Behind a floor scrubber, this body holds two curved rubber blades and leads the air and water between them into a hose. From the middle of its front face, at floor level, the 60 mm tall blades follow arcs that bulge backward, the front one of 790 mm radius and the rear one of 614 with its middle 69 further back, each held by six M6 screws at z 50, spaced 11° and 14°; a carrying plate with its underside at z 80 holds it by two M8 hand knobs (x 32, y ±58), a hose cuff of 35.5 bore pushes on at x 35 from z 92 to 122, and 76 mm bumper rollers sit on M8 screws at x −122, y ±402, z 73. The rollers take the bumps of a 190 kg machine at walking pace, the water is dirty and alkaline, and 2,000 are needed a year.

The two arcs set the outline, a crescent 870 long, 69 wide in the middle and 19 at the ends. Cast aluminium A356 gives this shape, its bosses and the hose stub in one stiff piece, and at this volume a permanent mould is reasonable. The threads are cut afterwards. Alkaline water eats into bare aluminium, so the casting is powder-coated with epoxy before the threads are cut, in the channel and from both ends of the stub too. The coat is about 0.1 thick, which the cuff and the screwed joints allow. The threads stay bare, so their screws go in with waterproof grease, and again at each change of blades.

The top is hollowed to 8 mm walls over a 7 mm floor. Four cross ribs tie the walls together. They are only 4 thick, so that they freeze with the walls. The ends stay solid and carry an ear each, 12 thick, that reaches forward over the front blade to the roller's screw. The bumps arrive there, 12 in front of the solid metal, and the thread runs right through the ear, so it is only 12 deep. Whether ear and thread stand the bumps is still to be tested, with a full machine driven at walking pace against a door post, one roller first.

Two bosses rise to z 80 to meet the carrying plate, each with 20 mm of thread for its knob. A 6 mm deep channel underneath leads air to the stub.

The stub tapers from 40 to 37 outside, so the cuff stretches tight over it. Its bore narrows to 26 at the top, less than the hose, and suction there is still to be tested.

The model, in CadQuery:

```python
"""Squeegee housing. The middle of its front face is at x = 1025 here, and z = 0 is the floor."""

import math
import cadquery as cq

UP = cq.Vector(0, 0, 1)
SIDES = (-1, 1)
FRONT_X, FRONT_R, REAR_X, REAR_R, HOUSING_Y, HOUSING_Z, HOUSING_WALL, RIB_Y = 235, 790, 480, 614, 435, (28, 61), 8, (140, 290)
THUMB_Z = 50
FRONT_PITCH = 11
REAR_PITCH = 14
EAR = (903, 402, 73)
STUB_X = 1060
STUB_TOP = 122
KNOB_AT = (1057, 58)
SWING_Z = 80


def turned(points):
    """An outline (radius, z) revolved about z."""
    return cq.Workplane("XZ").polyline(points).close().revolve(360, (0, 0, 0), (0, 1, 0))


def drilled(place, way, d, depth):
    """A drill that enters at the place, against the way it faces."""
    return cq.Solid.makeCylinder(d / 2, depth + 2, place + way * 2, way * -1)


def around(x, r, pitch, facing):
    """Six screw places on an arc, each with the way it faces."""
    spots = []
    for k in range(6):
        angle = math.radians((k - 2.5) * pitch)
        out = cq.Vector(math.cos(angle), math.sin(angle), 0)
        spots.append((cq.Vector(x, 0, THUMB_Z) + out * r, out * facing))
    return spots


front_screws = around(FRONT_X, FRONT_R, FRONT_PITCH, -1)
rear_screws = around(REAR_X, REAR_R, REAR_PITCH, 1)
ears = [(cq.Vector(EAR[0], s * EAR[1], EAR[2]), UP) for s in SIDES]
knobs = [(cq.Vector(KNOB_AT[0], s * KNOB_AT[1], SWING_Z), UP) for s in SIDES]
HOUSING_THREADS = [
    *[(*place, 6, 13) for place in front_screws + rear_screws],
    *[(*place, 8, 17) for place in ears],
    *[(*place, 8, 20) for place in knobs],
]


def crescent(inset, y0, y1):
    """The part of the crescent between y0 and y1, with rounded corners."""

    def front(y):
        return FRONT_X + math.sqrt((FRONT_R + inset) ** 2 - y**2), y

    def rear(y):
        return REAR_X + math.sqrt((REAR_R - inset) ** 2 - y**2), y

    middle = (y0 + y1) / 2
    wire = (
        cq.Workplane("XY")
        .moveTo(*front(y0))
        .threePointArc(front(middle), front(y1))
        .lineTo(*rear(y1))
        .threePointArc(rear(middle), rear(y0))
        .close()
        .val()
    )
    return cq.Sketch().face(wire).vertices().fillet(3).reset()


def housing_casting():
    low, high = HOUSING_Z
    top = cq.Workplane("XY", origin=(0, 0, high))
    body = top.placeSketch(crescent(0, -HOUSING_Y, HOUSING_Y)).extrude(low - high, taper=1)

    # cross ribs, thin so that they freeze with the walls
    rib = HOUSING_WALL / 4
    ribs = sorted(s * y for s in SIDES for y in RIB_Y)
    starts = [-385, *[y + rib for y in ribs]]
    ends = [*[y - rib for y in ribs], 385]
    cells = [crescent(HOUSING_WALL, y0, y1) for y0, y1 in zip(starts, ends)]
    body = body.cut(top.placeSketch(*cells).extrude(-20, taper=2))

    # suction channel
    channel = cq.Workplane("XY", origin=(0, 0, low)).placeSketch(crescent(6, -410, 410)).extrude(6, taper=3)
    body = body.cut(channel)

    # ears for the rollers
    corners = [(EAR[0] - 13, -389), (EAR[0] - 13, -417), (922, -417), (942, -389)]
    plan = (
        cq.Sketch()
        .polygon([*corners, corners[0]])
        .vertices("<X")
        .fillet(12)
        .reset()
        .vertices(">X")
        .fillet(4)
        .reset()
        .vertices(cq.selectors.NearestToPointSelector((922, -417, 0)))
        .fillet(5)
        .reset()
    )
    ear = top.placeSketch(plan).extrude(EAR[2] - high, taper=2)
    body = body.union(ear).union(ear.mirror("XZ"))

    knob = turned([(0, 40), (11, 40), (9.5, SWING_Z), (0, SWING_Z)])
    for s in SIDES:
        body = body.union(knob.translate((KNOB_AT[0], s * KNOB_AT[1], 0)))
    stub = turned([(0, 40), (20, 40), (18.5, STUB_TOP), (0, STUB_TOP)])
    bore = turned([(0, 30), (14.8, 30), (13, STUB_TOP), (0, STUB_TOP)])
    return body.union(stub.translate((STUB_X, 0, 0))).cut(bore.translate((STUB_X, 0, 0)))


result = housing_casting()  # powder-coated before the threads are cut
for thread in HOUSING_THREADS:
    result = result.cut(cq.Workplane(obj=drilled(*thread)))
```
